Under a glass vacuum flask hangs a glass drain valve, joined by a ball and a socket. Two ground glass faces would leak or chip, so a seal goes between them.

The flask's ball has a 22.5 mm radius and a 20 mm bore; its end is flat out to 10.5 mm off the axis, where the round face starts. The socket is hollowed to the same 22.5 mm radius, also with a 20 mm bore. Its hollow ends 15 mm off the axis, 16.8 mm below the hollow's own centre; from there a flat rim runs out to 19.5 mm. The clamp takes up whatever thickness you choose.

Three M5 wing nuts, finger-tight, press the joint with about 900 N. The glass may be a degree or two out of line. Full vacuum, 0.098 MPa; water and ethanol at 5 to 80 °C; 500 a year. The seal should not shift while the joint is being closed.

Ball and socket share one radius, so a seal with both faces cut to 22.5 mm and set 2 mm apart along the axis bears fully on each. I turn it from PTFE, which resists the liquids and lets the ball settle at a slight angle.

The hole is 20 mm, level with both bores. The dished part reaches out to 15 mm radius and lies in the socket's hollow, which centres it. From there a flat brim, 2 mm thick, runs to 19.5 mm and lies on the socket's rim. It keeps the seal level while the joint is closed.

Only the dished part seals. From 10.5 to 15 mm radius that is about 360 mm², so 900 N gives 2.5 MPa. PTFE creeps and shrinks on cooling, and this shape has no spring in it, so the nuts need nipping up after a hot batch.

The model, in build123d:

```python
"""Ball seal, way up as fitted; z = 0 is the ball's centre, SEAL_T above the centre of the socket's hollow."""

from math import asin, cos, degrees, radians, sin, sqrt
from build123d import *

GLASS_WALL = 4
OUTLET_R, FLARE_R = 14, 19.5
OUTLET_BORE_R = OUTLET_R - GLASS_WALL
BALL_R = 22.5
CUP_R = 15
SEAL_T = 2


def section(profile):
    with BuildSketch() as sketch:
        with BuildLine():
            for a, b in zip(profile, profile[1:] + profile[:1]):
                ThreePointArc(a[:2], b[2:], b[:2]) if len(b) == 4 else Line(a[:2], b[:2])
        make_face()
        for r, z, radius in (p for p in profile if len(p) == 3):
            fillet(sketch.vertices().sort_by_distance((r, z))[0], radius)
    return sketch.sketch


def turned(profile):
    with BuildPart() as part:
        with BuildSketch(Plane.XZ):
            add(section(profile))
        revolve(axis=Axis.Z)
    return part.part


def arc(r, z, radius, start, end):
    a, m, b = [(r + radius * cos(radians(t)), z + radius * sin(radians(t))) for t in (start, (start + end) / 2, end)]
    return [a, b + m]


def zone(radius, z0, z1, centre=0):
    """The arc of a sphere between two heights from its centre."""
    return arc(0, centre, radius, degrees(asin(z0 / radius)), degrees(asin(z1 / radius)))


def below(radius, r):
    """Height of a sphere's underside at r from its axis."""
    return -sqrt(radius**2 - r**2)


SEAL_CUP = zone(BALL_R, below(BALL_R, OUTLET_BORE_R), below(BALL_R, CUP_R), -SEAL_T)
SEAL_DISH = zone(BALL_R, below(BALL_R, CUP_R), below(BALL_R, OUTLET_BORE_R))

brim = below(BALL_R, CUP_R)

result = turned([*SEAL_CUP, (FLARE_R, brim - SEAL_T), (FLARE_R, brim), *SEAL_DISH])
```
